Two of these upright plates, 20 mm apart, form the nose of a quadcopter and hold its camera between them; 800 are needed a year. All positions are from the camera's pivot screw, an M2. A second M2 screw stands 6 mm above it when the camera looks level, and the camera must tilt up by at least 60° and stay where it is set. The lens sweeps up to 16 mm ahead and must not touch a flat wall. The 3 mm deck lies 0.7 to 3.7 mm below, and its slot ends 19.6 mm behind. A 5 mm cross strut lies 8.7 to 13.7 mm below, and its slot ends 9.4 mm ahead. A 2.5 mm cross bar passes 8.7 to 11.2 mm below and 23.1 to 28.1 mm behind, and the plates must clear it. M3 cross posts sit 19.2 behind and 12 above, 3.6 behind and 20.5 above, and 26.6 behind and 25.2 below. The upper two carry 11 N from an action camera, shared by both plates.

The plate joins everything in one plane, so it is a flat profile routed from 3 mm phenolic laminate. One outline serves both sides.

The second camera screw runs in an arc slot of 6 mm radius that spans 70°. Tightening the screws squeezes the plates onto the camera, and friction holds the tilt. A straight spare slot lies ahead of the arc.

The front edge stands about 17.5 mm ahead of the pivot at lens height, so a wall meets the plates before the lens.

Two notches lock the nose to its neighbours. The one for the deck opens to the rear and is 5.7 mm deep; the one for the strut opens to the front and is 8.4 mm deep. Both are cut 0.03 mm under the measured thickness of the sheet that they grip, with lead-ins and corner reliefs, so they press together without play. The model shows them for sheets of exactly 3 and 5 mm.

Rounded lobes of 3.5 to 3.8 mm radius surround the posts' 3.2 mm holes.

The model, in FreeCAD:

```python
"""Front cage plate. Drawn flat: x runs to the rear, and y up. The camera's pivot is not the origin, but stands at PIVOT."""

import math
import FreeCAD as App
import Part
from FreeCAD import Vector


class Lobe(tuple):
    """A circle (x, y, r) on the outline."""


SIDES = (-1, 1)
DECK_T = 3
ARM_T = 5
BRACE_T = 5
CAGE_T = 3
DECK_TOP = 28
ARM_TOP = DECK_TOP - DECK_T
ARM_Z = ARM_TOP - ARM_T
BRACE_Z = ARM_Z - BRACE_T
M3_HOLE = 3.2
M2_HOLE = 2.2
LAP_PRESS = 0.03
RELIEF_D, RELIEF_IN = 1.6, 0.5  # drilled into square inside corners
CORNER_R, EDGE, LEAD_IN = 1.2, 0.2, 0.3
DECK_LAP, BRACE_LAP = -30, -59  # where the crossing slots end
NOSE = -67.5
CAGE_BACK = -24.3
LOBE_R, KEEL_R = 3.8, 3.5
TOP_POSTS = ((-30.4, 40.7), (-46, 49.2))
KEEL_POSTS = ((-23, KEEL_R), (33, KEEL_R))
PIVOT = (-49.6, 28.7)
TILT, TILT_RANGE = 30, (0, 70)
CAMERA_PITCH = 6  # between its side screws
SPARE_SLOT, SPARE_SLOT_L = (-55.9, 35.3), 8.6
Z = Vector(0, 0, 1)
UP = Z * CAGE_T


def outline(points):
    """A face through corners (x, y, radius), counter-clockwise. At a Lobe the edge wraps round that circle."""
    wraps = [(Vector(*p[:2]), p[2] if isinstance(p, Lobe) else 0) for p in points]
    runs = []
    for (a, ra), (b, rb) in zip(wraps, wraps[1:] + wraps[:1]):
        turn = App.Rotation(Z, -math.degrees(math.acos((ra - rb) / (b - a).Length)))
        out = turn.multVec((b - a).normalize())
        runs.append((a + out * ra, b + out * rb))
    arcs = []
    for (x, y, r), (_, wrap_r), (start, end), (onward, after) in zip(points, wraps, runs[-1:] + runs[:-1], runs):
        before = (end - start).normalize()
        beyond = (after - onward).normalize()
        if wrap_r:
            middle = Vector(x, y) + (before - beyond).normalize() * r
        else:
            half_turn = before.getAngle(beyond) / 2
            setback = r * math.tan(half_turn)
            middle = end + (beyond - before).normalize() * (r / math.cos(half_turn) - r)
            end, onward = end - before * setback, onward + beyond * setback
        arcs.append((end, middle, onward))
    edges = []
    for arc, following in zip(arcs, arcs[1:] + arcs[:1]):
        edges.append(Part.Arc(*arc).toShape())
        edges.append(Part.LineSegment(arc[2], following[0]).toShape())
    return Part.Face(Part.Wire(edges))


def lap_slot(middle, end, way, thickness, flanks):
    """A slot that grips a crossing plate, open toward way along y, with a relief in each corner and a lead-in. flanks: their lengths, on the -x and the +x side."""
    half = (thickness - LAP_PRESS) / 2
    left, right = ([Vector(middle + side * (half + out), end + way * along) for out, along in ((0, 0), (0, flank - LEAD_IN), (2 * LEAD_IN, flank + LEAD_IN), (2 * LEAD_IN, max(flanks) + 1))]
                   for side, flank in zip(SIDES, flanks))
    slot = Part.Face(Part.makePolygon(right + left[::-1] + right[:1])).extrude(UP)
    reliefs = [Part.makeCylinder(RELIEF_D / 2, CAGE_T, Vector(middle + side * (half - RELIEF_IN), end + way * RELIEF_IN)) for side in SIDES]
    return slot.fuse(reliefs).removeSplitter()


def tilt_slot():
    """The curved slot round PIVOT for the camera's second screw."""
    pivot = Vector(*PIVOT)
    r = M2_HOLE / 2
    first, last = 90 - TILT_RANGE[1], 90 - TILT_RANGE[0]
    near, far = (pivot + Vector(math.cos(math.radians(a)), math.sin(math.radians(a))) * CAMERA_PITCH for a in (first, last))
    edges = [
        Part.makeCircle(CAMERA_PITCH + r, pivot, Z, first, last),
        Part.makeCircle(r, far, Z, last, last + 180),
        Part.makeCircle(CAMERA_PITCH - r, pivot, Z, first, last),
        Part.makeCircle(r, near, Z, first + 180, first + 360),
    ]
    return Part.Face(Part.Wire(Part.sortEdges(edges)[0])).extrude(UP)


def spare_slot():
    """The straight slot at SPARE_SLOT, sloped by TILT."""
    r = M2_HOLE / 2
    half = SPARE_SLOT_L / 2 - r
    edges = [
        Part.LineSegment(Vector(-half, -r), Vector(half, -r)).toShape(),
        Part.Arc(Vector(half, -r), Vector(half + r, 0), Vector(half, r)).toShape(),
        Part.LineSegment(Vector(half, r), Vector(-half, r)).toShape(),
        Part.Arc(Vector(-half, r), Vector(-half - r, 0), Vector(-half, -r)).toShape(),
    ]
    slot = Part.Face(Part.Wire(edges)).extrude(UP)
    return slot.rotated(Vector(), Z, -TILT).translated(Vector(*SPARE_SLOT))


low, high = TOP_POSTS
edge = [Lobe((*KEEL_POSTS[0], KEEL_R)), (-30.5, 7.3, 5), (-35.8, 20.6, 2.5), (CAGE_BACK, 21.5, 1.5), (CAGE_BACK, 31.7, 2.5), (-26.8, 33.7, 3), Lobe((*low, LOBE_R)),
        (-41.5, 35.8, 4.5), Lobe((*high, LOBE_R)), (-50.3, 48.3, CORNER_R), (-66.6, 47.4, 15), (NOSE, 12, 3), (-50, 5.8, 30)]
plate = outline(edge).extrude(UP)
cuts = [
    lap_slot(ARM_TOP + DECK_T / 2, -DECK_LAP, -1, DECK_T, [CAGE_BACK - DECK_LAP] * 2).rotated(Vector(), Z, 90),
    lap_slot(BRACE_Z + BRACE_T / 2, -BRACE_LAP, 1, BRACE_T, [BRACE_LAP - NOSE - EDGE] * 2).rotated(Vector(), Z, 90),
    tilt_slot(),
    spare_slot(),
]
for at in (*TOP_POSTS, KEEL_POSTS[0]):
    cuts.append(Part.makeCylinder(M3_HOLE / 2, CAGE_T, Vector(*at)))
cuts.append(Part.makeCylinder(M2_HOLE / 2, CAGE_T, Vector(*PIVOT)))

result = plate.cut(cuts).removeSplitter()
Part.show(result)
```
